Design the cover on the outer side of a toy robot's thigh. It hides two screws and the hip joint's clip, and a service desk must be able to take it off. Datum: the hip axis, on the seat's face.

The seat is a recess 0.5 mm deep at the top and about 5 mm at the bottom, 16.4 mm wide, from 6.2 mm above the datum to 30.8 mm below, with cut corners. It has 3.2 mm holes on the centre line, 6.6 and 18 mm below. Level with the lower hole, two windows lie 6.1 to 8.2 mm from the centre line. They are 5.6 mm high, with a ledge outside each, 5.9 mm behind the face.

A 7 mm clip lies at the datum, and the axle's end stands 2.3 mm out of the face. The screws lie 12.5 and 23.5 mm below, 2.2 mm ahead of the centre line.

Children will pick at it. One design serves both legs: 200,000 a year.

A cover that must come off again, with no screw in sight, calls for snap hooks. ABS is springy enough for them and moulds them in one piece with the shell.

The pad is a hollow wedge, 16 mm wide and 36.6 mm high. Its outer face leans by 7°, so it is about 4 mm thick at the top and 9 mm at the bottom. Over the axle's end about 0.8 mm stays free.

Two 3 mm pegs locate it. Two hooks, 5 mm wide and 1.1 mm thick, reach through the windows and catch the ledges 6 mm behind the face. Each bends about 0.6 mm on the way in. A groove in its outer face puts that face 0.61 mm from the neutral line: 3 × 0.61 × 0.6 / 6² = 3 % strain, which ABS stands for the few times it is opened.

The groove is there for the service desk. Without it at most 0.2 mm would be open beside each hook, and a steel blade that thin is only about half as stiff as the hook (210 × 0.2³ = 1.7 against 2.3 × 1.1³ = 3.1). So a groove 2 mm wide and 0.4 mm deep runs down the pad's side and the hook, and rises to the hook's face just above the barb. A blade 0.5 mm thick and 1.8 mm wide fits in it and is about three times as stiff as the whole hook (210 × 0.5³ × 1.8 = 47 against 3.1 × 5 = 15). It presses on the rise and, tilted a little, levers the hook back. In a groove of even depth it would lie along the hook and bend it sharply at the root.

The sides slope by only 10° and stand about 4 mm proud, so fingers can pinch them. It is the hooks' square shoulders that must keep the pad on, and a pull test has to show that they do. A shallow panel with three slanting bars decorates the face.

The part in CadQuery (millimetres):

```python
"""Thigh pad."""

import math
import cadquery as cq

WALL = 1.6
BOSS_DRAFT = 0.6
LEAD = 0.3
PEG_D = 3
PAD_OUTLINE = [(0, 137), (4.4, 137), (8, 132.5), (8, 104.6), (4.4, 100.4), (0, 100.4)]
PAD_H = 6.6
PAD_LEAN = 7
PAD_SLOTS = (-6, 0, 6)
PAD_PEGS = [(0, 113), (0, 124.4)]
HOOK_Y, HOOK_W, HOOK_T, HOOK_L, HOOK_BARB = 113, 5, 1.1, 6, 0.7
BLADE_GROOVE = (2, 0.4)  # width and depth, for a blade of 1.8 x 0.5


def slope(degrees):
    return math.tan(math.radians(degrees))


def both_ways(half):
    """A symmetric outline from its right half, listed from top to bottom."""
    corners = [(x, y) for x, y in half if x]
    return [(-x, y) for x, y in corners] + corners[::-1]


def past(inset):
    """A room reaches a little past the open back, so that it opens the shell."""
    return max(inset, 0) / 4


def block(width, z0, z1, draft):
    """A block across both hooks, of the given width at z0, narrowing by the draft towards z1."""
    a = width / 2
    b = a - abs(z1 - z0) * slope(draft)
    return (
        cq.Workplane("YZ", origin=(0, HOOK_Y, 0))
        .polyline([(-a, z0), (a, z0), (b, z1), (-b, z1)])
        .close()
        .extrude(12, both=True)
    )


def peg(at, d, root, tip, fit=1.5, draft=BOSS_DRAFT):
    """A peg with a lead-in; it has the diameter d so far behind its tip."""
    way, r = math.copysign(LEAD, tip - root), lambda behind: d / 2 + (behind - fit) * slope(draft)
    profile = [(0, root), (r(abs(tip - root)), root), (r(LEAD), tip - way), (r(LEAD) - LEAD, tip), (0, tip)]
    return (
        cq.Workplane("XZ", origin=(at[0], at[1], 0))
        .polyline(profile)
        .close()
        .revolve(360, (0, 0, 0), (0, 1, 0))
    )


HOOK_X = PAD_OUTLINE[2][0]
PAD_FACE = cq.Plane(
    origin=(0, (PAD_OUTLINE[0][1] + PAD_OUTLINE[-1][1]) / 2, PAD_H),
    xDir=(1, 0, 0),
    normal=(0, math.sin(math.radians(PAD_LEAN)), math.cos(math.radians(PAD_LEAN))),
)


def pad_form(inset):
    body = cq.Workplane("XY", origin=(0, 0, -past(inset))).polyline(both_ways(PAD_OUTLINE)).close()
    if inset:
        body = body.offset2D(-inset, "intersection")
    body = body.extrude(PAD_H + 3 + past(inset), taper=10)
    above = cq.Workplane(PAD_FACE).workplane(offset=-inset).rect(40, 60).extrude(10 + inset)
    return body.cut(above)


def make_thigh_pad():
    """A wedge that hides the thigh's screws; two hooks hold it, and a blade in the groove of each frees it. Y is up and Z points outward from the seat's face; the hip axis lies at Y = 131."""
    x, tip = HOOK_X, -HOOK_L - 1.8
    hook = [(x - HOOK_T, 0.6), (x - HOOK_T + 0.15, tip), (x - 0.1, tip), (x + HOOK_BARB, -HOOK_L - 0.4), (x + HOOK_BARB, -HOOK_L), (x + 0.06, -HOOK_L), (x, 0), (x - 0.4, 0.6)]
    hooks = (
        cq.Workplane("XZ", origin=(0, HOOK_Y, 0))
        .polyline(hook)
        .close()
        .extrude(HOOK_W, both=True)
        .intersect(block(HOOK_W, 1, tip - 1, BOSS_DRAFT))
        .mirror("YZ", union=True)
    )
    # The groove rises to the hook's face above the barb, so that the blade presses there and not at the root
    across, deep = BLADE_GROOVE
    groove = [(x - deep - 0.03, 3), (x - deep + 0.03, -3.5), (x + 0.2, 0.1 - HOOK_L), (x + 1, 0.1 - HOOK_L), (x + 1, 3)]
    grooves = (
        cq.Workplane("XZ", origin=(0, HOOK_Y, 0))
        .polyline(groove)
        .close()
        .extrude(HOOK_W, both=True)
        .intersect(block(across, -HOOK_L, 4, -BOSS_DRAFT))
        .mirror("YZ", union=True)
    )

    # Recess in the sloping face, wider towards the outside
    widening = 1.4 * slope(20)
    floor = cq.Sketch().rect(9.2, 27.8).vertices().fillet(3)
    mouth = cq.Sketch().rect(9.2 + 2 * widening, 27.8 + 2 * widening).vertices().fillet(3 + widening)
    recess = (
        cq.Workplane(PAD_FACE)
        .workplane(offset=-0.4)
        .center(0, 0.3)
        .placeSketch(floor, mouth.moved(cq.Location(cq.Vector(0, 0, 1.4))))
        .loft(ruled=True)
    )

    part = pad_form(0).cut(pad_form(WALL + 0.2)).cut(recess)
    for y in PAD_SLOTS:
        part = part.union(
            cq.Workplane(PAD_FACE)
            .workplane(offset=-0.6)
            .polyline([(-3, y - 3), (3, y + 1), (3, y + 3), (-3, y - 1)])
            .close()
            .extrude(0.6, taper=15)
        )
    below = cq.Workplane(PAD_FACE).workplane(offset=-20).rect(40, 60).extrude(18.8)
    for at in PAD_PEGS:
        part = part.union(peg(at, PEG_D, PAD_H + 3, -2.4).intersect(below))
    return part.union(hooks).cut(grooves)


result = make_thigh_pad()
```
